Each end of a 1.5 m push rod in a lifting arm needs an eye that turns on a 40 mm pin and passes on 26 kN. Measured from the pin's mid-point, the fork's plates stand at 88 mm on either side. Two bearings with outer rings of 68 mm diameter lie from 43.4 to 80.4 mm on either side, with a 59 mm sleeve between their inner rings. A spacer of 67.4 mm diameter follows each bearing outwards, up to 84.9 mm. The rod's stud comes in square to the pin; its butt is 39.8 mm in diameter and ends 33 mm from the pin's axis. A parallel beam leaves 70 mm of room round the axis. The yearly need is 80.

This is a short tube with a bearing in each mouth, so I turn it from S355 tube, which welds well to the stud. It is 170 mm long, 3 mm clear of the fork on each side, and 86 mm in diameter, which leaves 9 mm of wall round the bearings.

The seats are 67.95 mm, a light press on the 68 mm rings, and end in shoulders 43.4 mm from the middle. They run to the hub's ends, so each spacer lies in the mouth. Between the shoulders the bore is 60 mm: it clears the sleeve but keeps it nearly central for the pin.

A flat-bottomed 40 mm socket in the side locates the stud's butt before welding. It stops 33 mm from the axis, 3 mm short of the bore. The seats are bored after welding, since the heat on one side pulls them out of round.

The model, in build123d:

```python
"""Link hub."""

from build123d import *

HOUSING_GRIP = 0.05
CHEEK_GAP = 176
HUB_D, HUB_BORE, HUB_GAP = 86, 60, 3
ROLLER_D, ROLLER_W, ROLLER_STEP = 68, 38, 0.5  # NNF 5008: the outer ring is 37 wide
SPACER_T, FORK_PLAY = 7, 0.2
HUB_SOCKET_D = 40
HUB_SOCKET_X = 33
HUB_SEAT_D = ROLLER_D - HOUSING_GRIP
ON_FLOOR = (Align.CENTER, Align.CENTER, Align.MIN)


def half_section(*corners):
    """The section that is revolved about Z: (radius, z), with a chamfer as third size."""
    points = []
    for before, corner, after in zip(corners[-1:] + corners, corners, corners[1:] + corners[:1]):
        here = Vector(corner[:2])
        points += [here + (Vector(other[:2]) - here).normalized() * corner[2] for other in (before, after)] if corner[2:] else [here]
    with BuildSketch(Plane.XZ) as sketch:
        with BuildLine():
            Polyline(*points, close=True)
        make_face()
    return sketch.sketch


def seat_depth(gap):
    """From the middle of a fork to a bearing's inner ring. Caps screwed to the pin's ends draw the fork's play shut."""
    return (gap - FORK_PLAY) / 2 - SPACER_T - ROLLER_W


def make_arm_hub(gap=CHEEK_GAP):
    end, shoulder, seat = gap / 2 - HUB_GAP, seat_depth(gap) + ROLLER_STEP, HUB_SEAT_D / 2
    with BuildPart() as hub:
        revolve(half_section((HUB_BORE / 2, -shoulder), (seat, -shoulder), (seat, -end, 1), (HUB_D / 2, -end, 1),
                             (HUB_D / 2, end, 1), (seat, end, 1), (seat, shoulder), (HUB_BORE / 2, shoulder)), Axis.Z)
    return hub.part


gap = CHEEK_GAP

with BuildPart() as hub:
    add(make_arm_hub(gap))
    with Locations(Plane.YZ.offset(HUB_SOCKET_X)):
        Cylinder(HUB_SOCKET_D / 2, HUB_D / 2, align=ON_FLOOR, mode=Mode.SUBTRACT)

result = hub.part
```
